A crank in the base of a desk ornament lifts the animal's left flipper through this slim, visible connection. 400 a year.

Datum: the middle of the crank pin.
- Crank pin: bronze, Ø2.5, 2.9 mm free length, on a 7.8 mm crank radius
- Upper end: a Ø2 hole in a 1.6 mm brass plate, 118 mm away; the plate tilts through 38° and also swings sideways to the crank
- On assembly the upper end passes up through a slot 26 × 3.6 mm, its length in the crank's plane; the plate is then threaded on
- Load: 5.1 N push or pull at mid stroke with the flipper held; near the ends of the stroke the crank can push and pull harder, and the piece must then spring back, not kink or open
- 20 strokes a minute; as thin as the load allows

Stiffness decides the diameter. Over 118 mm a 1 mm steel wire buckles at π² × 193,000 × 0.049 / 118² = 6.7 N, above the 5.1 N push. At 0.8 mm it would give way at 2.8 N. Hard-drawn stainless 304 is chosen so that, pushed harder near dead centre, the wire bows and recovers. That, and the open hook's hold on a hard pull, still need a test.

Both ends are bent from the same wire, so there are no fittings. The lower eye is one whole coil of 2.8 mm inside diameter. It goes right round the pin, and at 2.1 mm wide it can tilt there.

The upper end is an open hook of 1.8 mm radius, bent through 190° with a 2 mm tail. The plate threads over it and can tilt and swing. The hook is twisted only 18° from the crank's plane, so it is about 2.1 mm across the slot and passes through.

CAD program (build123d, mm):

```python
"""Left drive wire."""

from math import copysign, cos, radians, sin, sqrt
from build123d import *

LEFT, RIGHT = -1, 1  # the turtle's sides, as the sign of y; the head points to -x
SIDES = (LEFT, RIGHT)
FOOT_H = 2
TOP = FOOT_H + 70
CRANK_X, SHAFT_Z = -33.5, TOP - 28
CRANK_R = 7.8
CRANK_Y = 31.2
CRANK_ANGLE = 180
BODY_AT, PITCH = (21, TOP + 79), 12
SWEEP = 25
LIFT = -6
WIRE_D, WIRE_EYE, WIRE_HOOK, WIRE_TWIST = 1, 1.9, 1.8, 18
WIRE_PITCH = 1.1  # the lower eye is one whole coil
CRANK_PIN = (2.5, 2.9)
SHOULDER, LIFT_OFFSET = (-27, 11.5, 6.5), 5
HOOK = (18.5, -4.4)


def point(frame, x=0.0, y=0.0, z=0.0):
    return (frame * Pos(x, y, z)).position


def polar(radius, angle):
    return radius * cos(radians(angle)), radius * sin(radians(angle))


BODY = Pos(BODY_AT[0], 0, BODY_AT[1]) * Rot(0, PITCH, 0)
BLOCK = {s: BODY * Pos(SHOULDER[0], s * SHOULDER[1], SHOULDER[2]) * Rot(0, 0, s * (90 + SWEEP)) for s in SIDES}
ARM = {s: BLOCK[s] * Pos(LIFT_OFFSET, 0, 0) * Rot(0, -LIFT, 0) for s in SIDES}
CRANKSHAFT = Pos(CRANK_X, 0, SHAFT_Z) * Rot(0, -CRANK_ANGLE, 0)
CRANK_PIN_AT = {s: point(CRANKSHAFT, CRANK_R, s * (CRANK_Y + CRANK_PIN[1] / 2)) for s in SIDES}
HOOK_AT = {s: point(ARM[s], HOOK[0], 0, HOOK[1]) for s in SIDES}


def wire(d, start, heading, toward, moves):
    at, ahead, aside, path = Vector(start), Vector(heading), Vector(toward), []
    for word, amount, *bend in moves:
        if word == "FEED":
            path.append(Edge.make_line(at, at + ahead * amount))
        elif word == "TURN":
            aside = aside.rotate(Axis((0, 0, 0), ahead), amount)
        else:
            (c, s), r, pitch = polar(1, amount), bend[0], sum(bend[1:])
            axis = ahead.cross(aside) * copysign(1, pitch)
            curve = (Edge.make_helix(abs(pitch), abs(pitch) * amount / 360, r, lefthand=pitch < 0).moved(Plane(at + aside * r, -aside, axis).location) if pitch
                     else CenterArc((0, r), r, -90, amount, mode=Mode.PRIVATE).edge().moved(Plane(at, ahead, axis).location))
            path.append(curve)
            ahead, aside = ahead * c + aside * s, aside * c - ahead * s
        at = path[-1] @ 1
    with BuildPart() as bent:
        with BuildSketch(Plane(start, z_dir=path[0] % 0)):
            Circle(d / 2)
        sweep(path=Wire(path))
    return bent.part


def wire_hook(side):
    """Where the drive wire passes through the arm, from the middle of its lower eye."""
    ahead, inward = polar(WIRE_HOOK, WIRE_TWIST)
    x, y = -WIRE_EYE - ahead, side * (WIRE_PITCH / 2 - inward)
    return Vector(x, y, sqrt((HOOK_AT[side] - CRANK_PIN_AT[side]).length ** 2 - x ** 2 - y ** 2))


def drive_wire(side):
    stem = wire_hook(side).Z - WIRE_HOOK
    moves = [("BEND", 360, WIRE_EYE, side * WIRE_PITCH), ("FEED", stem), ("TURN", 180 + side * WIRE_TWIST), ("BEND", 190, WIRE_HOOK), ("FEED", 2)]
    return WIRE_D, (-WIRE_EYE, -side * WIRE_PITCH / 2, 0), (0, 0, 1), (1, 0, 0), moves


side = LEFT

result = wire(*drive_wire(side))
```
